Motor gear for a small rotor drive, 400,000 a year. Distances count from the motor's end face along its shaft.

- Shaft: smooth, 1 mm across, 5 mm long. A nose 2.5 mm across covers the first 0.5 mm.
- Mating wheel: acetal, 58 teeth, module 0.3, 20° pressure angle, shifted inward by 0.4 module, tip diameter 17.73 mm. Its teeth are 0.09 mm thinner at the pitch circle, which gives the mesh all its backlash. Axes are 10.05 mm apart.
- The wheel's teeth lie 1.0 to 2.5 mm from the face and float 0.2 mm toward the motor and 0.1 mm away.
- A 5 mm hole surrounds the shaft for the first 0.9 mm.
- Speed: 37,400 rpm at full throttle.
- Torque: 2.1 mN m when the rotor is blocked, for 0.3 s.
- Runs dry, with some dust.
- Fitted by a simple push, without glue.

The centre distance fixes the tooth count: 10.05 = 0.15 x (58 + n), so n = 9. So few standard teeth would be undercut. I shift them outward by 0.4 module, matching the wheel, which gives a tip diameter of 3.5 mm and a thicker root.

PA6 runs well dry against acetal, and moulding gives teeth and bore in one shot. A blocked rotor puts 2.1 / 1.35 = 1.6 N on a tooth. At the tip, with a root 0.47 mm thick and 1.5 mm of face engaged, that bends the root to about 20 MPa, which PA6 bears.

The gear is 3 mm long, twice the wheel's face. That keeps the whole mesh engaged as the wheel floats, and lengthens the grip on the shaft.

The bore is 0.97 mm with three flats 0.45 mm from the centre. The flats crush on the smooth shaft, so the press depends less on exact bore size. The gate sits on the free end face, off the teeth.

The part in build123d (millimetres):

```python
"""Pinion. z = 0 is its free end, 3.7 mm from the motor's end face; z runs toward the motor, and the other end stands 0.7 mm from that face."""

import math
from build123d import *

MODULE = 0.3
PINION_TEETH = 9
SHIFT = 0.4
PRESSURE_ANGLE = 20
PINION_FACE = 3
PINION_PRESS = 0.03
PINION_CRUSH = 0.1
PINION_FLATS = 3
MOTOR_SHAFT_D = 1


def gear_outline(teeth, shift, thinned=0):
    """Involute teeth, the first of them on +x."""
    alpha, pitch_r = math.radians(PRESSURE_ANGLE), MODULE * teeth / 2
    base_r, root_r, tip_r = pitch_r * math.cos(alpha), pitch_r - MODULE * (1.35 - shift), pitch_r + MODULE * (0.95 + shift)
    involute = lambda r: math.tan(a := math.acos(min(base_r / r, 1))) - a
    half = (MODULE * (math.pi / 2 + 2 * shift * math.tan(alpha)) - thinned) / (2 * pitch_r) + involute(pitch_r)
    start = max(base_r, root_r)
    with BuildSketch() as outline:
        with BuildLine():
            for k in range(teeth):
                at = lambda r, side, tooth=k: Vector(r, 0).rotate(Axis.Z, 360 * tooth / teeth + side * math.degrees(half - involute(r)))
                for side in (1, -1):
                    ThreePointArc(at(start, side), at((start + tip_r) / 2, side), at(tip_r, side))
                    if root_r < start:
                        Line(at(root_r, side), at(start, side))
                Line(at(tip_r, -1), at(tip_r, 1))
                Line(at(root_r, 1), at(root_r, -1, k + 1))
        make_face()
    return outline.sketch


with BuildPart() as pinion:
    extrude(gear_outline(PINION_TEETH, SHIFT), amount=PINION_FACE, dir=(0, 0, 1))
    with BuildSketch():  # three flats in the bore crush on the motor's smooth shaft
        Circle((MOTOR_SHAFT_D - PINION_PRESS) / 2)
        RegularPolygon((MOTOR_SHAFT_D - PINION_CRUSH) / 2, PINION_FLATS, major_radius=False, mode=Mode.INTERSECT)
    extrude(amount=PINION_FACE, mode=Mode.SUBTRACT)

result = pinion.part
```
